Guide rollers of a stacker's mast sit on short axles that stand out of steel plates. Each axle also holds a smaller side roller in its end. Datum: the plate face on the roller's side.
- Plate: 12 thick or more, with a 40 mm hole. On the thinnest ones another roller runs over the far face, so nothing may stand out there.
- Guide roller: 40 bore, 24 wide, 12 kN. It must clear the plate by at least 2, and its inner ring must not turn.
- Side roller: in a round holder of 32, 21.5 long, set in or out by 0 to 4 of shims. It must come out again for shimming.
- The axle is permanent.
- 3,200 a year.

A permanent joint that ends flush calls for a weld inside the plate. The spigot is 39.8 across and 12 long, with a 3 mm chamfer at its end. The weld fills this chamfer and, in a plate of 12, is dressed level with the far face. In a thicker plate the spigot ends short of that face, and the weld needs no dressing. S355 welds without trouble.

A 50 mm collar, 2.5 thick, sets the depth and keeps the roller off the plate. The seat beyond is 40.04, so the inner ring is pressed on. The end has a 32 mm bore, 25.5 deep, which holds the side roller's holder and 4 mm of shims. A 5 mm hole through the floor lets a punch drive the holder out.

The bore leaves a 4 mm wall. At the collar 12 kN x 12 mm on this ring gives 39 MPa. The piece is turned from bar in two set-ups.

The part in CadQuery (millimetres):

```python
"""Stub axle."""

import cadquery as cq

RAIL_WALL = 12
GUIDE_W = 24
GUIDE_BORE = 40
STUB_D, STUB_SHOULDER, STUB_FLOOR, STUB_BORE, KNOCK_OUT = 40, 2.5, 1, 32, 5

STUB_END, STUB_SEAT, STUB_SPIGOT = STUB_SHOULDER + GUIDE_W, (GUIDE_BORE + 0.04) / 2, (STUB_D - 0.2) / 2
STUB_PROFILE = [(0, -RAIL_WALL), (STUB_SPIGOT - 3, -RAIL_WALL), (STUB_SPIGOT, 3 - RAIL_WALL), (STUB_SPIGOT, 0), (25, 0), (25, STUB_SHOULDER), (STUB_SEAT, STUB_SHOULDER), (STUB_SEAT, STUB_END - 0.8), (STUB_SEAT - 0.8, STUB_END),
                (STUB_BORE / 2 + 0.5, STUB_END), (STUB_BORE / 2, STUB_END - 0.5), (STUB_BORE / 2, STUB_FLOOR), (0, STUB_FLOOR)]


def make_stub_axle():
    return (
        cq.Workplane("XZ")
        .polyline(STUB_PROFILE)
        .close()
        .revolve(360, (0, 0), (0, 1))
        .faces("<Z")
        .workplane(origin=(0, 0, 0))
        .hole(KNOCK_OUT)
    )


result = make_stub_axle()
```
